Design the moving contact that feeds 180 A from a twist-in battery to a fixed terminal. Heights are above the plastic floor that carries it.

The terminal is a copper sleeve with its top at 2 mm and an M6 bolt through it; the bolt's head is 10 mm across flats and 4 mm high. The battery's stud is a 14 mm hexagon with a bevelled end, whose flat silvered face is 10 mm across and at a height of 8.9 mm. It comes to rest 32 mm from the bolt, arriving from the bolt's side in a sideways sweep of about 17 mm, with no lift. Under its resting place sits a wave spring 10 mm across on a seat at 3.3 mm. The spring is 6.5 mm long when free and gives 60 N at 5 mm.

The battery is often out, and the contact must not take a set then. Air is damp and salty at times. 1,200 a year are needed.

The spring gives the pressure, so this piece only has to conduct and flex. That allows hard-rolled copper, laser-cut, bent and silver-plated. A strip 22 x 0.8 mm has 17.6 mm², or 10 A/mm² at 180 A.

It lies flat under the bolt's head and then climbs at 25 degrees. The stud meets this ramp from the bolt's side, rides up it and wipes the surface. A flat crest 12 mm long lies over the spring. It stands 0.2 mm above the stud's face, so the stud always presses it down.

The hardest case is an empty well. The spring then lifts the leaf about 1 mm. With 27 mm free beyond the bolt's head, that bends it to 1.5 x 120,000 x 0.8 x 1.05 / 27² = 207 MPa, below the yield of hard copper.

The model, in build123d:

```python
"""Contact leaf. The plastic floor lies at z = BOX_TOP = -81.4, and the stud comes to rest over x = 0."""

import math
from build123d import *

LEDGE_BOTTOM = -79
STUD_FACE = -72.5
CLAMP_SET = 2.4
BOX_TOP = LEDGE_BOTTOM - CLAMP_SET
LEAF_T = 0.8
LEAF_W = 22
LEAF_ROOT = 32
LEAF_HOLE, LEAF_PRESS, LEAF_SLOPE, LEAF_BEND, LEAF_CORNER = 6.2, 0.2, 25, 2, 6
CREST_L = 12
SLEEVE_RIM_T = 2
LEAF_Z = BOX_TOP + SLEEVE_RIM_T


def slope(degrees):
    return math.tan(math.radians(degrees))


def outline(corners, plane=Plane.XZ):
    """A closed outline; a third number rounds that corner."""
    with BuildSketch() as sketch:
        Polygon(*[c[:2] for c in corners], align=None)
        for u, v, *radius in corners:
            if radius and radius[0] > 0:
                fillet(sketch.vertices().sort_by_distance((u, v, 0))[0], radius[0])
    return plane * sketch.sketch


def leaf_path():
    """Corners of the leaf's upper face, from its root to its tip: x along the stud's way, z."""
    root, crest = LEAF_Z + LEAF_T, STUD_FACE + LEAF_PRESS
    run = (crest - root) / slope(LEAF_SLOPE)
    return [(-LEAF_ROOT - 8, root), (-CREST_L / 2 - run, root), (-CREST_L / 2, crest), (CREST_L / 2, crest)]


top = leaf_path()
shift = LEAF_T * slope(LEAF_SLOPE / 2)
under = [(top[3][0], top[3][1] - LEAF_T), (top[2][0] + shift, top[2][1] - LEAF_T, LEAF_BEND), (top[1][0] + shift, top[1][1] - LEAF_T, LEAF_BEND + LEAF_T), (top[0][0], top[0][1] - LEAF_T)]
with BuildPart() as part:
    extrude(outline([top[0], (*top[1], LEAF_BEND), (*top[2], LEAF_BEND + LEAF_T), top[3], *under]), LEAF_W / 2, both=True)
    fillet(part.faces().sort_by(Axis.X)[0].edges().filter_by(Axis.Z), LEAF_CORNER)
    with Locations((-LEAF_ROOT, 0, LEAF_Z)):
        Hole(LEAF_HOLE / 2, 2)

result = part.part
```
